The forearm of a robot's arm starts as two thin side brackets at the elbow. Something must join them into a stiff box between the elbow pin and the forearm's beam. Two a year.

Datum: the midpoint between the two screws, half-way between the brackets.

- The brackets' inner faces stand 15 mm to each side. The forearm's beam, 30 mm wide, sets the same distance further along.
- Two M5 screws run across through both brackets, 10 mm ahead of and behind the datum. They clamp everything together.
- The elbow's actuator pushes with up to 1,500 N in a plane 55 mm to one side, and so tries to lean the brackets over.
- Room: 22 mm toward the beam, 15 mm above (a sliding bar) and 17 mm below (the folded upper arm).
- Dry, dusty air.

An off-centre push of 1,500 N × 0.055 m = 82 N m leans the brackets sideways. Loose tubes round the screws would let them tilt like a parallelogram. One solid block with broad flat faces holds them square.

I saw it from 30 × 20 mm flat bar in 6061-T6, 36 mm long. The bar's own 30 mm width keeps the brackets apart, the same as the beam's, so neither bearing face needs machining. Each face is 36 × 20 mm.

The size also fits the room: 18 mm toward the beam leaves 4 mm, and 10 mm up leaves 5 mm under the sliding bar.

Two 5.5 mm holes, 20 mm apart, pass the M5 screws across the 30 mm width. They leave 5.25 mm of metal at each end. The block needs no thread, as the screws go on through the far bracket.

CAD program (build123d, mm):

```python
"""Bracket spacer. Boxes the two forearm brackets against the elbow actuator's side pull."""

import math
from build123d import *

BEAM = (30, 20, 2)
PUSH_SCREWS = ((-108, 22), (-88, 22))
BRACKET_SPACER = (36, 20)
THREAD = {2.5: (0.45, 2.9, 2, 5, 2), 3: (0.5, 3.4, 2.5, 5.5, 2.4), 4: (0.7, 4.5, 3, 7, 3.2),
          5: (0.8, 5.5, 4, 8, 4.7), 6: (1, 6.6, 5, 10, 5.2), 8: (1.25, 9, 6, 13, 6.8)}
CLEAR = {d: sizes[1] for d, sizes in THREAD.items()}
Y = Vector(0, 1, 0)
Z = Vector(0, 0, 1)
BASE = (Align.CENTER, Align.CENTER, Align.MIN)
CUT = Mode.SUBTRACT


def rod(d, length, points, along=Z, mode=Mode.ADD):
    with Locations(*[Plane(p, z_dir=along).location for p in points]):
        Cylinder(d / 2, length, align=BASE, mode=mode)


def drill(d, depth, points, along=-Z):
    rod(d, depth, points, along, CUT)


def both(width, middle=0):
    return middle - width / 2, middle + width / 2


with BuildPart() as spacer_block:
    Box(BRACKET_SPACER[0], BEAM[0], BRACKET_SPACER[1])
    drill(CLEAR[5], BEAM[0], [(x, BEAM[0] / 2, 0) for x in both(math.dist(*PUSH_SCREWS))], -Y)

result = spacer_block.part
```
